- Task: be the pin on which the upper eye of a robot's front damper turns, midway between two upright plates.
- The plates are 5 mm aluminium, with inner faces 132 mm apart. An M10 bolt passes through both, tightened to 30 N m (about 15 kN), and must not pull them together.
- Damper eye: 23.6 mm wide, 28 mm outside diameter, centred 66 mm from either plate. Its maker bores it to suit the pin.
- Separate spacers keep the eye central.
- Load: 2.7 kN at full spring travel, up to 4.5 kN off a kerb, square to the pin.
- The eye swings a few degrees at each bump, in spray and dirt.
- Two a robot, 200 a year.

One tube across the whole gap does both jobs: it props the plates apart under the bolt, and it carries the eye at midspan.

Taken as simply supported, 4.5 kN gives 4,500 × (132 / 4 − 23.6 / 8) = 135 N m. A tube of 16 mm with an 11 mm bore has a modulus of 312 mm³, so it sees 433 MPa. The bolt adds 15 kN on 106 mm², 141 MPa. Structural steel would bend; heat-treated 42CrMo4, with a yield of about 900 MPa at this size, holds the sum of 574. At 14 mm outside the sum would pass 1,000 MPa and the sleeve would fail.

I make it from bright bar drawn to h9, so the running surface needs no turning. It is faced to 132 mm, chamfered 0.3 mm outside so that the eye slips on, and drilled from both ends, since the bore is twelve diameters long. Zinc plating protects it, except at midspan, where the swinging eye will rub the soft zinc off. That band needs waterproof grease at assembly, and again whenever the damper is out, or it will rust and wear.

The model, in OpenSCAD:

```openscad
// Eye sleeve. Spans the bulkheads in one piece, clamped by its bolt; a front damper's upper eye turns on it.

$fn = 96;

BULKHEAD_Y = 66;

EYE_SLEEVE_D = 16;
EYE_SLEEVE_BORE = 11;
EYE_SLEEVE_L = 2 * BULKHEAD_Y;
CHAMFER = 0.3;

rotate_extrude()
    polygon([
        [EYE_SLEEVE_BORE / 2, 0],
        [EYE_SLEEVE_D / 2 - CHAMFER, 0],
        [EYE_SLEEVE_D / 2, CHAMFER],
        [EYE_SLEEVE_D / 2, EYE_SLEEVE_L - CHAMFER],
        [EYE_SLEEVE_D / 2 - CHAMFER, EYE_SLEEVE_L],
        [EYE_SLEEVE_BORE / 2, EYE_SLEEVE_L]
    ]);
```
